One pin joins three members at a robot's elbow: the lower arm's fork, the forearm inside it, and a levelling plate outside.

Distances run from the fork's far outer face:
- Far fork side: 80 mm bore, from 0 to 75; six M8 threads on a 120 mm circle in its outer face.
- Forearm: two taper-roller bearings of 65 mm bore, outer faces at 93 and 287. They must slide on, and be clamped endwise with a spacer between them. A shaft seal in the forearm runs on 80 mm, from 81 to 91.
- Near fork side: 305 to 355, filled by a sleeve whose 65 mm bore ends at 349, where it narrows to 50.08 mm with a 1 mm chamfer.
- Levelling plate: two bearings of 50 mm bore, from 374 to 425, held by a disc with three M8 screws on 34 mm.
- The far forearm bearing bears up to 60 kN. The plate bends the pin by up to 1.3 kN m where it leaves the fork, back and forth.
- It goes in from the far side. 60 a year.

Since everything is threaded on from one side, the pin steps down along its length: 80, 65, then 50 mm. It is turned between chuck and centre from quenched and tempered 42CrMo4, and ground.

The 80 mm part ends at 93, past the seal, and its shoulder is the stop against which the forearm's bearings are clamped. At the fork's inner face, 60 kN on a lever of 30 mm gives 1.8 kN m, or 36 MPa.

The 65 mm part runs to 347, inside the sleeve. There the overhung plate does its work: 1.3 kN m on a 50 mm section, 12,300 mm³, is 106 MPa, reversing. A sharp corner would start a crack, so the root has a 3 mm radius, finished by the grinding wheel.

The 65 mm seat has 0.02 mm of play, so its bearings slide; the 50 mm seat has 0.02 of interference. A 140 mm head takes the six M8 screws and stops the pin from turning.

The part in FreeCAD (millimetres):

```python
"""Elbow pin. z runs from the fork's far outer face towards the levelling plate; the head lies below 0.
Names in _Y are measured from the forearm's middle, and are positive towards the far side."""

import math
import FreeCAD as App
import Part
from FreeCAD import Vector


def polar(length, angle):
    """A point (x, y) at a distance from the origin; the angle rises from +x."""
    return length * math.cos(math.radians(angle)), length * math.sin(math.radians(angle))


EDGE_BREAK = 0.4
CLOSE = 0.02
SNUG = 0.02
PITCH = {3: 0.5, 4: 0.7, 5: 0.8, 6: 1, 8: 1.25, 10: 1.5, 12: 1.75, 16: 2, 20: 2.5, 30: 1.5}
CLEARANCE = {3: 3.4, 4: 4.5, 5: 5.5, 6: 6.6, 8: 9, 10: 11, 12: 13.5, 16: 17.5, 20: 22}
HEAD = {3: (5.5, 2.5), 4: (7, 3), 5: (8.5, 4), 6: (10, 5), 8: (13, 6), 10: (16, 8), 12: (18, 10), 16: (24, 14), 20: (30, 17)}  # ISO 4762: head, key
TAPER_50_BORE, TAPER_50_WIDTH = 50, 24
TAPER_65_BORE = 65
ROD_SHOULDER, ROD_SCREW = 12, 8
RETAINER_T, RETAINER_CIRCLE, RETAINER_SCREW_L = 8, 34, 25
RIB = 3
CAP_RIM = 6
CAP_CROWN = 12
END_GAP = 0.5
PLATE_HUB_Y = -172
HUB_HALF = 110
ELBOW_COLLAR, ELBOW_NEAR_Y, ELBOW_FAR_Y, ELBOW_HEAD = 80, -165, 190, (140, 120)
HUB_SEAT = 13


def circle_of(d, count, z):
    return [Vector(*polar(d / 2, 360 * k / count), z) for k in range(count)]


def chamfered(points):
    """A half section (r, z) or (r, z, chamfer) as plain points."""
    out = []
    for k, p in enumerate(points):
        if len(p) == 2:
            out.append(p)
            continue
        for other in (points[k - 1], points[(k + 1) % len(points)]):
            share = p[2] / math.hypot(other[0] - p[0], other[1] - p[1])
            out.append((p[0] + (other[0] - p[0]) * share, p[1] + (other[1] - p[1]) * share))
    return out


def turned(points):
    """A half section revolved about z."""
    corners = [Vector(r, 0, z) for r, z in chamfered(points)]
    face = Part.Face(Part.makePolygon(corners + corners[:1]))
    return face.revolve(Vector(0, 0, 0), Vector(0, 0, 1), 360)


def drilled(spots, d, depth):
    return [Part.makeCylinder(d / 2, depth, spot) for spot in spots]


def tapped(spots, d, depth):
    core, bottom = pilot_hole(d, depth)
    tool = turned([(0, 0), (d / 2, 0), (d / 2, -depth), (core / 2, -depth), (core / 2, -bottom), (0, -bottom - point_of(core))])
    return [tool.translated(spot) for spot in spots]


def pilot_hole(d, depth):
    """Drill and full-diameter depth under a thread."""
    return round(d - PITCH[d] + 0.01, 1), depth + 3 * PITCH[d]


def point_of(drill):
    return drill / 2 / math.tan(math.radians(59))


def fit(d, play):
    """Radius of a shaft or register that goes into a bore of diameter d."""
    return (d - play) / 2


def head_section(d, circle, screw):
    """The crowned head of a pin, below z = 0."""
    crown = circle / 2 - HEAD[screw][0] / 2 - 2
    return [(0, -CAP_CROWN), (crown, -CAP_CROWN, 1.5), (crown, -CAP_RIM), (d / 2, -CAP_RIM, 1), (d / 2, 0, 0.5)]


def centre_hole(end):
    """A 60 degree centre for the tailstock."""
    return [(4, end), (0, end - 4 * math.sqrt(3))]


# From the inner face of the levelling plate's hub to the disc that holds its bearings.
ROD_STACK = ROD_SHOULDER + 2 * TAPER_50_WIDTH + RIB
BEARING_Y = HUB_HALF - HUB_SEAT  # outer faces of the forearm's bearings
ELBOW_STEP, ELBOW_PIN_END = ELBOW_FAR_Y - ELBOW_NEAR_Y - 8, ELBOW_FAR_Y - PLATE_HUB_Y + ROD_STACK - END_GAP
ELBOW_PIN = [*head_section(*ELBOW_HEAD, 8), (fit(ELBOW_COLLAR, CLOSE), 0), (fit(ELBOW_COLLAR, CLOSE), ELBOW_FAR_Y - BEARING_Y, 2), (fit(TAPER_65_BORE, CLOSE), ELBOW_FAR_Y - BEARING_Y),
             (fit(TAPER_65_BORE, CLOSE), ELBOW_STEP, 4), (fit(TAPER_50_BORE, -SNUG), ELBOW_STEP), (fit(TAPER_50_BORE, -SNUG), ELBOW_PIN_END, 1.2), *centre_hole(ELBOW_PIN_END)]
ELBOW_ROOT = 3  # radius in the root of the last step, where the elbow plate's overhung load bends the pin
ELBOW_PIN_CUTS = [*drilled(circle_of(ELBOW_HEAD[1], 6, -CAP_RIM), CLEARANCE[8], CAP_RIM),
                  *tapped(circle_of(RETAINER_CIRCLE, 3, ELBOW_PIN_END), ROD_SCREW, RETAINER_SCREW_L - RETAINER_T + 2)]

part = turned(ELBOW_PIN)
step = [e for e in part.Edges if isinstance(e.Curve, Part.Circle) and abs(e.CenterOfMass.z - ELBOW_STEP) < EDGE_BREAK]
part = part.makeFillet(ELBOW_ROOT, [min(step, key=lambda e: e.Curve.Radius)])

result = part.cut(ELBOW_PIN_CUTS)
Part.show(result)
```
